- Closes the back of the knee space in a machine base. Mains-powered equipment stands behind it, and the panel must come off for service.
- Datum: floor and centre line.
- The opening in front is 1500 mm wide and 543 high, with upper corners of 30 mm radius. Below the panel, swivel castors reach up to 15 mm ahead of the frame. In front of them the way is free down to the floor.
- It lies on a frame whose bottom rail covers heights 60 to 120. Uprights 60 wide stand at 0 and ±720, with M5 threads at heights of 230 and 500.
- Cooling air for two 120 mm fans on the far side passes through it. Each fan has a free ring of 114 mm outside and 46 mm inside.
- No finger may reach through.
- The panel is earthed by a wire of its own. It ends in an M5 ring terminal behind the panel, 620 mm right of the centre line (seen from the front) and 520 high.
- Knees and shoes rub against its front.
- One per machine, 100 machines a year.

A flat sheet is enough, because the frame backs it at three uprights. I use 1.5 mm DC01, laser-cut to 1498 × 482 mm, which leaves 1 mm at each side and at the top. It can't come straight out, because its corners would strike the opening's 30 mm corners. Drawn 20 mm forward, clear of the castors, and then lowered by 30 mm, it passes below the rounded corners with 1 mm at each side. Six 5.5 mm holes take the M5 screws.

The two fans have about 17,100 mm² of free area. I cut 256 slots of 32 × 5 mm, about 39,600 mm² in all. Even with the few that lie in front of the middle upright lost, that is more than twice the fans' area. At 5 mm wide they stop a finger.

The slots lean at 50 degrees on a 15 mm pitch, which leaves 6.5 mm of metal between them. Two full rows run along the bottom, just above the rail, and seven more rows fill the outer columns. Slot mouths on the knee side are broken by 0.3 mm, like the outline.

Screws on painted sheet are no sure earth, and a plain sheet has nothing to take the earth wire. So an M5 × 10 weld stud stands on the panel's back, 620 mm right of the centre line and 520 mm high, where the wire's ring terminal ends. It is welded on before painting and masked. Once the panel is drawn 20 mm forward, the stud's tip is 10 mm clear of the frame, so the panel can still be lowered.

The model, in CadQuery:

```python
"""Knee panel."""

import cadquery as cq


def row(count, pitch, about=0):
    """Evenly spaced places."""
    return tuple(about + pitch * (k - (count - 1) / 2) for k in range(count))


CLEARANCE = {3: 3.4, 4: 4.5, 5: 5.5, 6: 6.6, 8: 9}
EDGE_BREAK = 0.3  # on pieces that are too large to tumble
PANEL = 1.5
FRAME_LOW = 60
UPRIGHT_X = (-720, 0, 720)
PANEL_SCREWS_Z = (230, 500)
KNEE_W = 1500
KNEE_TOP = 543
VENT_LOW, VENT_ROW, VENT_PITCH = 142, 36, 15
EARTH_X, EARTH_Z = 620, 520  # weld stud on the back


def slots(plane, points, length, width, angle, depth, bevel=0):
    """bevel: a chamfer round each mouth."""
    sketch = cq.Workplane(plane).pushPoints(points)
    cutter = sketch.slot2D(length, width, angle).extrude(depth)
    if not bevel:
        return [cutter]
    mouths = (
        cq.Workplane(plane)
        .pushPoints(points)
        .slot2D(length + 2 * bevel, width + 2 * bevel, angle)
        .extrude(bevel, taper=45)
    )
    return [cutter, mouths]


edge = EDGE_BREAK

columns = row(79, VENT_PITCH)
vents = [(x, VENT_LOW + k * VENT_ROW) for k in range(9) for x in (columns if k < 2 else columns[:7] + columns[-7:])]

panel = (
    cq.Workplane("XZ")
    .center(0, (FRAME_LOW + KNEE_TOP - 1) / 2)
    .rect(KNEE_W - 2, KNEE_TOP - 1 - FRAME_LOW)
    .extrude(PANEL)
    .edges("|Y")
    .fillet(2)
    .faces("<Y or >Y")
    .edges()
    .chamfer(edge)
)

front = cq.Plane(origin=(0, -PANEL, 0), xDir=(-1, 0, 0), normal=(0, 1, 0))
for cutter in slots(front, vents, 32, 5, -50, PANEL, edge):
    panel = panel.cut(cutter)

screws = (
    cq.Workplane("XZ")
    .pushPoints([(x, z) for x in UPRIGHT_X for z in PANEL_SCREWS_Z])
    .circle(CLEARANCE[5] / 2)
    .extrude(PANEL)
)
panel = panel.cut(screws)

stud = cq.Workplane("XZ").center(EARTH_X, EARTH_Z)
panel = panel.union(stud.circle(6.5 / 2).extrude(-0.8))  # the stud's flange
panel = panel.union(
    cq.Workplane("XZ").center(EARTH_X, EARTH_Z).circle(5 / 2).extrude(-10)
)  # M5 x 10, welded on before painting and masked

result = panel
```
